Design the removable seal between a lunch box's lid and tub. All heights are from the top of the tub's flange, with the lid shut.

Tub: the mouth is 157.8 x 116.8 mm inside, with 26.4 mm corners. The flange is flat between outlines of 162 x 121 and 167 x 126 mm, and the rim ends at 170 x 129 mm.

Lid: its edge, 0.61 mm thick, ends at 167.8 x 126.8 mm with its underside at z = 3.0. The edge stands 0.9 mm out from an upright wall, with a radius of 0.8 mm in the corner above it. Inside that wall is a channel 4.8 mm wide, open downward, with its inner wall at 155.2 x 114.2 mm and a half-round roof whose top is at z = 7.9.

Two latches at the short ends press with 280 N together. The lid bows, so expect about 0.55 mm less squeeze halfway along the long sides. The seal must hold 1.6 kPa of water, centre the lid, and come off by hand for washing. It meets food from -30 to 100 °C. 100,000 a year.

With 0.55 mm lost to the lid's bow, the seal needs about twice that squeeze at the latches. I make it 4.0 mm high between the lid's edge and the flange, where 3.0 mm is left: 25% at the latches, and about 11% on the long sides.

Food-grade silicone of Shore A 50 covers the temperatures and stretches off by hand. It is compression moulded as an endless ring. The 280 N is only about 0.5 N per millimetre of rim, so a half-round rib of 0.8 mm radius concentrates it on the flange's flat.

An outer band hooks 0.9 mm over the lid's edge. The back, 3.2 mm wide, stands in the channel with 0.1 mm of grip on the inner wall and 1.7 mm free to bulge. It meets the roof only after 0.4 mm of travel, so the first contact is soft. A lip reaches 4 mm into the mouth with 0.4 mm of play and centres the lid. The mould's parting seam runs along the band, clear of the rib.

The model, in FreeCAD:

```python
"""Seal. Ring whose band snaps over the lid's edge, and whose back stands in the ridge, which is the lid's channel.

Heights here are from the underside of the tub's floor, so the flange's top, the brief's zero, is at HEIGHT.
Places in the section are (distance out from the tub's outer wall, height).
"""

import math

import FreeCAD as App
import Part
from FreeCAD import Vector

SHEET = 0.61
LENGTH, WIDTH, HEIGHT = 159, 118, 52.5
CORNER_R = 27
RIM = 5.5
RIDGE, RIDGE_R = Vector(0.5, 58), 3
EDGE, EDGE_R = Vector(4.4, 55.5), 0.8  # edge turned outward into the seal's groove, so that the ridge is open for washing
BAND_TOP, BAND_R, BAND_IN, SEAM_Z, SOLE_Z, SEAL_R = 58, 1.2, 0.2, 53.7, 52.7, 0.7
BACK_OUT, BACK_R, GRIP = 1.2, 2.4, 0.1  # the back presses on the ridge's inner wall and bears on its roof
RIB_AT, RIB_R = 2.3, 0.8  # half-round sealing rib on the flat of the flange
SQUEEZE = 1  # between lid and flange, drawn partly into each; the lid bows, so it is 1 at the latches and 0.45 between them
LIP_Z, LIP_W, LIP_PLAY = 48.5, 1.5, 0.4  # lip that centres the lid in the mouth


def rounded_wire(corners):
    """Closed wire through corners given as (point, radius); radius 0 leaves a corner sharp."""
    count = len(corners)
    bends = []
    for i, (point, radius) in enumerate(corners):
        if not radius:
            bends.append((point, point, point))
            continue
        back = (corners[i - 1][0] - point).normalize()
        ahead = (corners[(i + 1) % count][0] - point).normalize()
        half = back.getAngle(ahead) / 2
        reach = radius / math.tan(half)
        middle = point + (back + ahead).normalize() * (radius / math.sin(half) - radius)
        bends.append((point + back * reach, middle, point + ahead * reach))

    edges = []
    for i, (start, middle, end) in enumerate(bends):
        if corners[i][1]:
            edges.append(Part.Arc(start, middle, end).toShape())
        edges.append(Part.LineSegment(end, bends[(i + 1) % count][0]).toShape())
    return Part.Wire(edges)


def section_point(x, z):
    """Place in the section, at the middle of the tub's end wall."""
    return Vector(LENGTH / 2 + x, 0, z)


OUTLINE = rounded_wire([
    (Vector(LENGTH / 2, 0, 0), 0),
    (Vector(LENGTH / 2, WIDTH / 2, 0), CORNER_R),
    (Vector(-LENGTH / 2, WIDTH / 2, 0), CORNER_R),
    (Vector(-LENGTH / 2, -WIDTH / 2, 0), CORNER_R),
    (Vector(LENGTH / 2, -WIDTH / 2, 0), CORNER_R),
])

lift = SQUEEZE - (HEIGHT - SOLE_Z + RIB_R)
seat, roof = EDGE.y + lift, RIDGE.y + RIDGE_R - SHEET
inner, skirt, lip = RIDGE.x - RIDGE_R + SHEET - GRIP, RIDGE.x + RIDGE_R, -SHEET - LIP_PLAY
corners = {(EDGE.x, seat): 0, (EDGE.x, seat + SHEET): 0, (skirt, seat + SHEET): EDGE_R, (skirt, BAND_TOP): 0,  # groove
           (RIM - BAND_IN, BAND_TOP): BAND_R, (RIM - BAND_IN, SEAM_Z + BAND_IN): 0, (RIM, SEAM_Z): 0, (RIM, SOLE_Z): SEAL_R,  # band
           (lip, SOLE_Z): SEAL_R, (lip, LIP_Z): SEAL_R, (lip - LIP_W, LIP_Z): SEAL_R,  # lip
           (inner, seat): 0, (inner, roof): BACK_R, (BACK_OUT, roof): SEAL_R, (BACK_OUT, seat): SEAL_R}  # back

profile = rounded_wire([(section_point(x, z), radius) for (x, z), radius in corners.items()])

rib_start = section_point(RIB_AT - RIB_R, SOLE_Z)
rib_end = section_point(RIB_AT + RIB_R, SOLE_Z)
rib_profile = Part.Wire([
    Part.Arc(rib_start, section_point(RIB_AT, SOLE_Z - RIB_R), rib_end).toShape(),
    Part.LineSegment(rib_end, rib_start).toShape(),
])
rib = OUTLINE.makePipeShell([rib_profile], True, False)
seal = OUTLINE.makePipeShell([profile], True, False).fuse(rib).removeSplitter()

result = seal
Part.show(result)
```
